In a drone's outrunner motor, two ball bearings are pressed into a bore from below, with a loose spacer between them. Something must keep them from dropping out again.

Interfaces, from the shaft's axis and the flat underside of the motor base:
- The lower bearing's outer ring ends flush with the underside. It is 28 mm outside and 19.6 mm inside.
- The inner ring and a circlip on the shaft turn with the rotor. The circlip's lugs sweep a circle of about 22 mm just below the underside.
- The base has three M3 threads on a 42 mm circle, 120° apart.
- A 13 mm cable hole, with its grommet, is centred 42 mm from the axis.

Flight thrust acts upward, away from this part. It carries only the rotor's weight, under 1 kg, at twice gravity on landing: about 20 N. The space is dry and sealed. Yearly need: 18,000.

With 20 N to hold and a flush seat, a flat ring is enough. A turned cap with a spigot would add work and hold no better.

The bore is 24 mm. It covers the outer ring by 2 mm all round, yet leaves 1 mm beside the circlip's turning lugs. The outside is 52 mm, which leaves 3.3 mm of metal beyond the 3.4 mm screw holes and stays well inside the cable hole.

I use 1.5 mm 5052 aluminium sheet. It is light, blanks cleanly and needs no coating in a dry room. Bore, screw holes and outline are all plain cuts through the sheet, so one press stroke makes the piece, and tumbling takes off the burr. Both faces are alike, so it can't be fitted upside down.

The part in CadQuery (millimetres):

```python
"""Bearing keeper. Its lower face is z = 0; the motor base's underside lies at z = 1.5."""

import cadquery as cq

LIP_D = 24
KEEPER_D, KEEPER_T, KEEPER_PCD = 52, 1.5, 42

result = (
    cq.Workplane("XY")
    .circle(KEEPER_D / 2)
    .circle(LIP_D / 2)
    .extrude(KEEPER_T)
    .cut(
        cq.Workplane("XY")
        .polarArray(KEEPER_PCD / 2, 30, 360, 3)
        .circle(3.4 / 2)
        .extrude(KEEPER_T)
    )
)
```
